This is the outer conductor and backbone of a 50 ohm BNC plug, 200,000 a year at low cost. Depths run from its front tip, which touches the jack's floor. It must grip a shell bore of 8.10–8.15 whose rim reaches 8.51.

Round it sit a gasket (7.6 bore, 8.15 to 9.65), a nut whose 11.6 bore ends in a shoulder at 9.65 and opens to 12.8, and a wave spring (12.6 x 9.6) from 10.15 to 12.55. Behind that turns a washer of 8.3 bore, which must stop solidly after moving forward 1.0, under 445 N.

Inside, a PTFE insulator 6.95 across widens to 7.1 from 6.5 and ends at 12.2; its 6.7 groove has a catch face at 10.5. From behind come a 2.7 pin collar and a 2.75 tube whose 4.0 head stops at 24.1. Braid and a 5.5 bore, 6.35 outside ferrule are crimped on from 14.3 with a 5.41 hexagon die.

One turned piece in free-cutting C360 brass, nickel plated, serves as spring contact, seat and crimp neck, so the signal return has no joint between them. Three saw cuts, 0.6 wide and 6.0 deep, make six fingers 0.325 thick. Their beads are 8.25 across, so each bends 0.05 to 0.075 mm in the jack.

Behind them an 8.0 barrel slides in the jack and carries the gasket. A 12.7 flange, 0.5 thick, rests on the nut's shoulder and backs the spring. A 9.3 step ends at 11.55, exactly 1.0 ahead of the washer, and forms the solid stop.

The 7.05 seat grips the 7.1 insulator, and a ridge down to 6.7 catches its groove with 0.1 play. The neck's 2.8 bore passes the collar. Its 4.7 outside and the ferrule's wall together match the die's 25.3 mm². If the body is held by the neck, 445 N puts 40 MPa on its 11.2 mm². The neck's tip tapers to 4.0, level with the tube's head.

A plain neck would give the crimped braid too little grip. So a diamond knurl is cut 0.15 deep from 16.3 to the start of the taper at 22.8, with the outside left at 4.7, and the crimp presses the braid into its pits. Under the knurl at least 9.0 mm² remain, so 445 N puts at most 49 MPa there.

CAD program (FreeCAD, mm):

```python
"""Body."""

import FreeCAD as App
import Part
from FreeCAD import Vector

BEAD_D = 8.25  # touches the 8.23 gauge ring, grips the jack's bore of 8.10 to 8.15; turned to size, not flared
BARREL_D = 8.0  # slides in that bore
GASKET_BACK = 8.15  # the jack's rim reaches 8.31 to 8.51, and squeezes the gasket by 11 to 24 %
PLANE = 1.3  # the body's front tip behind the nut's face
GASKET_T = 1.5
FLANGE_D, FLANGE_T = 12.7, 0.5
WAVE_HIGH = 2.4
TRAVEL = 1.0  # of the nut, until the retaining washer meets the spring seat; the crest in the nut's bayonet slot takes 0.8 at most
FLANGE_AT = PLANE + GASKET_BACK + GASKET_T
SPRING_AT = FLANGE_AT + FLANGE_T
RETAINER_AT = SPRING_AT + WAVE_HIGH
EDGE = 0.15  # broken edges
FINGER_D, FINGER_BORE, FINGER_L = 7.8, 7.15, 6.2
BEAD_L = 1.0
FINGERS, SLIT_W, SLIT_L = 6, 0.6, 6.0
SEAT_D, SEAT_FLOOR = 7.05, 12.2  # for the insulator
BARB_D, BARB_AT, BARB_L = 6.7, 10.4, 1.0  # a ridge in that seat, behind which the insulator catches
SPRING_SEAT_D = 9.3
COLLAR_D, COLLAR_END = 8.2, 14.3  # ferrule and crimp die butt against it
NECK_D, NECK_BORE, NECK_L = 4.7, 2.8, 9.5  # with braid and ferrule it fills a 5.41 hexagon die
NECK_KNURL, NECK_PLAIN = 0.15, 2.0  # depth of the knurl that grips the braid, and its distance from the collar
PIT_D, PIT_FLOOR = 0.9, 0.1  # the knurl's pits, corner to corner at mouth and floor
PITS, PIT_ROWS = 16, 13  # pits to the row, and rows, each turned by half a pit from the last
NECK_TIP_D, NECK_TIP_L = 4.0, 1.0
BODY_FLANGE = FLANGE_AT - PLANE
BODY_STOP = RETAINER_AT - TRAVEL - PLANE
BODY_L = COLLAR_END + NECK_L
PITS_FROM = COLLAR_END + NECK_PLAIN + PIT_D / 2  # middle of the first row
PITS_TO = BODY_L - NECK_TIP_L - PIT_D / 2  # and of the last, before the taper
BODY_FRONT = [
    (FINGER_D, BEAD_L), (FINGER_D, FINGER_L), (BARREL_D, FINGER_L + EDGE), (BARREL_D, BODY_FLANGE), (FLANGE_D, BODY_FLANGE)]
BODY_REAR = [
    (FLANGE_D, BODY_FLANGE + FLANGE_T), (SPRING_SEAT_D, BODY_FLANGE + FLANGE_T), (SPRING_SEAT_D, BODY_STOP),
    (COLLAR_D, BODY_STOP), (COLLAR_D, COLLAR_END - EDGE), (COLLAR_D - 2 * EDGE, COLLAR_END),
    (NECK_D, COLLAR_END), (NECK_D, BODY_L - NECK_TIP_L), (NECK_TIP_D, BODY_L)]
NECK_MOUTH = [(NECK_BORE + 2 * EDGE, BODY_L), (NECK_BORE, BODY_L - EDGE)]
BODY_INSIDE = [
    (FINGER_BORE + EDGE, 0), (FINGER_BORE, EDGE), (FINGER_BORE, FINGER_L), (SEAT_D, FINGER_L + 2 * EDGE),
    (SEAT_D, BARB_AT - BARB_L), (BARB_D, BARB_AT - EDGE), (BARB_D, BARB_AT)]
BEHIND_BARB = [(SEAT_D, BARB_AT), (SEAT_D, SEAT_FLOOR), (NECK_BORE, SEAT_FLOOR)]

ORIGIN = Vector(0, 0, 0)
AXIS = Vector(0, 0, 1)


def points(outline):
    return [Vector(d / 2, 0, -depth) for d, depth in outline]


def pit_outline(x, d):
    corners = [Vector(x, d / 2, 0), Vector(x, 0, d / 2), Vector(x, -d / 2, 0), Vector(x, 0, -d / 2)]
    return Part.makePolygon([*corners, corners[0]])


slit = Part.makeBox(FINGER_D / 2, SLIT_W, SLIT_L, Vector(FINGER_D / 4, -SLIT_W / 2, -SLIT_L))
slits = Part.makeCompound([slit.rotated(ORIGIN, AXIS, k * 360 / FINGERS) for k in range(FINGERS)])

pit = Part.makeLoft([
    pit_outline(NECK_D / 2 - NECK_KNURL, PIT_FLOOR),
    pit_outline(NECK_D / 2 + 0.01, PIT_D),  # just clear of the neck's outside
], True)

# the quarter turn of a pit keeps the pits' corners off the seam of the revolved neck
knurl = Part.makeCompound([
    pit.rotated(ORIGIN, AXIS, (k + row % 2 / 2 + 0.25) * 360 / PITS).translated(
        Vector(0, 0, -PITS_FROM - row * (PITS_TO - PITS_FROM) / (PIT_ROWS - 1)))
    for row in range(PIT_ROWS)
    for k in range(PITS)
])

tip, crest, bead_end = points([(FINGER_D, 0), (BEAD_D, BEAD_L / 2), BODY_FRONT[0]])
bead = Part.Arc(tip, crest, bead_end).toShape()
outline = Part.makePolygon([
    *points([*BODY_FRONT, *BODY_REAR, *NECK_MOUTH, *BEHIND_BARB[::-1], *BODY_INSIDE[::-1]]),
    tip,
])
profile = Part.Face(Part.Wire([bead, *outline.Edges]))
body = profile.revolve(ORIGIN, AXIS, 360).cut(slits).cut(knurl)

result = body
Part.show(result)
```
